This holder carries one end stop of a swivel drive and can be set in steps of 3° over 270° of a ring. Datum: the drive's axis and the ring's face.

- The face has a round slot from radius 25.25 to 32.5, with lips 5.8 mm thick. The holder must stay square in it.
- Below the lips lies a clamp piece, drawn up by an M6 x 25 screw at radius 28.9; its thread lies 5.8 to 11.8 mm deep. Two lugs, together 9.6 mm wide, rise to 1.3 mm above the face and must key the holder against turning.
- A spring round that screw, 7.6 mm across, presses on the lugs and needs 7.7 mm of length.
- An M12 x 1.75 stop screw, 23 mm long with a 9.6 mm buffer that stands out 5 mm, meets a lever at radius 38.3, 10 mm above the face. A 15 mm nut locks it. Landing force: 800 N.
- The lever's hub has a radius of 17.5 mm. Its arm lies 1.7 to 17 mm above the face, and must be able to press the buffer 2.5 mm. The arm is 14.8 mm wide at radius 15, 8.1 mm at 32 and 9.6 mm at 38, and ends at radius 45.6.
- Holder and screw must lie within 45° of the landed lever's middle.
- A switch bracket sits on the side away from the ring, in a groove 2.6 mm wide and 0.4 mm deep, with a 1.8 mm hole 2.4 mm deep beside it.
- Hard use, moist air. 1,500 a year.

The shape has pockets, bosses and a hollow underside but only a few precise faces. Investment casting in 304 gives the first, and milling and tapping the second. Milled from solid, most of the block would become chips.

The body is 20 mm high, so the stop screw runs through its middle, 10 mm above the ring. Its M12 thread is 13.5 mm long, and the nut locks on the flat top. A recess below takes the arm and gives the buffer its 2.5 mm before metal meets metal. That holds while the screw stands no more than 9 mm above the flat top. Turned out further, it takes as much off the 2.5 mm, and nothing stops it; for more swing, move the holder and turn the screw in from there.

Two milled tongues, 5.3 mm long, run in the slot with 0.05 mm of play on each side. They end short of the lips' underside, so the clamp piece pulls on the lips and not on them. Between the tongues a seat 9.72 mm wide takes the lugs, and goes 1.8 mm into the body to clear their tips. The spring has an 8 mm bore, 9 mm deep. The M6 head sinks 6.2 mm and lies flush. The side away from the lever slopes at 53.8°, which keeps the holder inside its 45°.

The part in CadQuery (millimetres):

```python
"""Left holder.

The origin lies on the drive's axis, in the ring's face. The body rises from the ring toward -z (rearward), and the tongues reach into the slot toward +z.
x runs outward along the holder, y along the stop screw: the flat top is toward +y, the underside faces the lever.
"""

from math import cos, radians, sin, tan
import cadquery as cq

DRILL_POINT = tan(radians(20))  # height of a 140 degree point over its radius
SCREWS = {5: (4.2, 5.5, 10, 0.8), 6: (5, 6.6, 11, 1)}


def polar(radius, angle):
    """A place at that angle from +y, toward +x."""
    return radius * sin(radians(angle)), radius * cos(radians(angle))


RING_BORE = 65
BOSS_D = 50.5
HOLDER_DEPTH = 20
HOLDER_INNER_R, HOLDER_INNER_ANGLE = 19.6, 53.8
HOLDER_BOTTOM, HOLDER_TOP, HOLDER_END, HOLDER_BULGE = 12.4, 30, 46.2, 1.6
HOLDER_CHIN = [(16.1, 11.2), (21, 10.7), (30.5, HOLDER_BOTTOM)]
CLAMP_R, CLAMP_ANGLE, CLAMP_HEAD_DEPTH = 28.9, 39, 6.2
CLAMP_AT = (CLAMP_R * cos(radians(CLAMP_ANGLE)), CLAMP_R * sin(radians(CLAMP_ANGLE)))
POCKET = [(19.4, 23.7), (22.4, 27.7), (37.5, 27.7), (37.5, 22.2), (35.7, 22.2), (35.7, 14), (26, 14)]
POCKET_DEPTH, CLAMP_BOSS_R, STOP_BOSS_R, CAST_FILLET, HOLDER_BLEND = 8, 6.9, 8, 0.5, 0.4
BRACKET_GROOVE, BRACKET_HOLE = (41.7, 44.3, 0.4), (39.3, 18.3, 1.8, 2.4)  # seat for a switch bracket
TONGUE_HEIGHT, TONGUE_PLAY, TONGUE_EDGE = 5.3, 0.05, 0.3  # milled; they keep the holder square in the ring's slot
TONGUE_R = (BOSS_D / 2 + TONGUE_PLAY, RING_BORE / 2 - TONGUE_PLAY)
LUG_SEAT_LENGTH, LUG_SEAT_DEPTH, LUG_SEAT_CORNER, LUG_PLAY = 12, 1.8, 2.2, 0.06  # between the tongues, for the clamp piece's lugs
SPRING_ROOM_D, SPRING_ROOM_DEPTH = 8, 9
RELIEF = [(33.4, HOLDER_BOTTOM), (39, 14.2), (44, 14.2), (44, HOLDER_BOTTOM)]  # lets the lever press the buffer 2.5 mm
RELIEF_DEPTH, BUFFER_ROOM_D, BUFFER_ROOM_TOP = 17.6, 12.6, 16.5
STOP_AT = 38.3
STOP_D = 12
LUG_SPAN = 9.6


def drilled(x, y, d, depth):
    """What the drill takes out of a blind hole in the rear face."""
    return (
        cq.Workplane("XZ", origin=(x, y, -HOLDER_DEPTH))
        .polyline([(0, 0), (d / 2, 0), (d / 2, depth), (0, depth + DRILL_POINT * d / 2)])
        .close()
        .revolve(360, (0, 0), (0, 1))
    )


def along_stop(d, length):
    """A cylinder on the stop screw's axis, from y = 0 up."""
    return cq.Workplane("ZX", origin=(STOP_AT, 0, -HOLDER_DEPTH / 2)).circle(d / 2).extrude(length)


def cast_screw_seat():
    """The clamp screw's counterbore and hole, as the wax die's pin forms them."""
    clear, head = SCREWS[6][1:3]
    return (
        cq.Workplane("XY", origin=(*CLAMP_AT, -HOLDER_DEPTH))
        .circle(head / 2)
        .extrude(CLAMP_HEAD_DEPTH)
        .edges(">Z")
        .fillet(CAST_FILLET)
        .faces(">Z")
        .workplane()
        .circle(clear / 2)
        .extrude(HOLDER_DEPTH - CLAMP_HEAD_DEPTH)
    )


def holder_outline():
    tip = polar(HOLDER_INNER_R, 90 - HOLDER_INNER_ANGLE)
    far = HOLDER_END + HOLDER_BULGE + 1
    return (
        cq.Workplane("XY")
        .polyline([*HOLDER_CHIN, (far, HOLDER_BOTTOM), (far, HOLDER_TOP), (HOLDER_TOP / tan(radians(HOLDER_INNER_ANGLE)), HOLDER_TOP), tip])
        .radiusArc(HOLDER_CHIN[0], HOLDER_INNER_R)
        .close()
    )


def lug_seat(height):
    """The room between the tongues, in which the clamp piece's lugs slide."""
    return (
        cq.Workplane("XY")
        .transformed(offset=(*CLAMP_AT, 0), rotate=(0, 0, CLAMP_ANGLE))
        .rect(LUG_SEAT_LENGTH, LUG_SPAN + 2 * LUG_PLAY)
        .extrude(height)
        .edges("|Z")
        .fillet(LUG_SEAT_CORNER)
    )


def tongues():
    """As milled; the flanks on the holder's outline stay sharp."""
    middle = cq.Vector(*CLAMP_AT, TONGUE_HEIGHT)
    return (
        cq.Workplane("XY")
        .circle(TONGUE_R[1])
        .circle(TONGUE_R[0])
        .extrude(TONGUE_HEIGHT)
        .intersect(holder_outline().extrude(TONGUE_HEIGHT))
        .cut(lug_seat(TONGUE_HEIGHT))
        .faces(">Z")
        .edges()
        .filter(lambda e: e.geomType() == "CIRCLE" or (e.Center() - middle).Length < LUG_SPAN / 2 + 1)
        .chamfer(TONGUE_EDGE)
    )


def lever_room():
    """What the wax die's slide takes from the holder's underside: room for the lever, and for the buffer to bulge."""
    buffer_room = along_stop(BUFFER_ROOM_D, BUFFER_ROOM_TOP).edges(">Y").fillet(CAST_FILLET)
    return (
        cq.Workplane("XY")
        .polyline([*RELIEF[:-1], (RELIEF[-1][0], 0), (RELIEF[0][0], 0)])
        .close()
        .extrude(-RELIEF_DEPTH)
        .edges()
        .filter(lambda e: e.Center().y > HOLDER_BOTTOM + 0.1 and e.Center().z < -1)
        .fillet(CAST_FILLET)
        .union(buffer_room)
    )


def holder_casting():
    """The left holder without its tongues, before machining; it lies on the ring with z = 0."""
    far = HOLDER_END + HOLDER_BULGE + 1
    beyond_end = (
        cq.Workplane("XZ")
        .moveTo(HOLDER_END, 0)
        .threePointArc((HOLDER_END + HOLDER_BULGE, -HOLDER_DEPTH / 2), (HOLDER_END, -HOLDER_DEPTH))
        .lineTo(far, -HOLDER_DEPTH)
        .lineTo(far, 0)
        .close()
        .extrude(-HOLDER_TOP)
    )
    body = (
        holder_outline()
        .extrude(-HOLDER_DEPTH)
        .cut(beyond_end)
        .edges("<Z or (>Y and (not >Z))")
        .fillet(HOLDER_BLEND)
    )

    clamp_boss = (
        cq.Workplane(cq.Plane((*CLAMP_AT, -HOLDER_DEPTH), (-1, 0, 0), (0, 0, 1)))
        .circle(CLAMP_BOSS_R)
        .extrude(POCKET_DEPTH)
    )
    recess = (
        cq.Workplane("XY", origin=(0, 0, -HOLDER_DEPTH))
        .polyline(POCKET)
        .close()
        .extrude(POCKET_DEPTH)
        .cut(clamp_boss)
        .edges("|Z")
        .fillet(CAST_FILLET + 0.1)
        .faces(">Z")
        .edges()
        .fillet(CAST_FILLET)
        .cut(along_stop(2 * STOP_BOSS_R, HOLDER_TOP))
    )

    start, end, depth = BRACKET_GROOVE
    groove = cq.Workplane("XY", origin=((start + end) / 2, HOLDER_TOP, -HOLDER_DEPTH)).box(end - start, 2 * HOLDER_TOP, 2 * depth)
    return body.cut(recess).cut(groove).cut(lever_room()).cut(cast_screw_seat())


spring_room = cq.Workplane("XY", origin=(*CLAMP_AT, 0)).circle(SPRING_ROOM_D / 2).extrude(-SPRING_ROOM_DEPTH)

result = (
    holder_casting()
    .union(tongues())
    .cut(lug_seat(-LUG_SEAT_DEPTH))
    .cut(spring_room)
    .cut(along_stop(STOP_D, HOLDER_TOP))  # M12
    .cut(drilled(*BRACKET_HOLE))
)
```
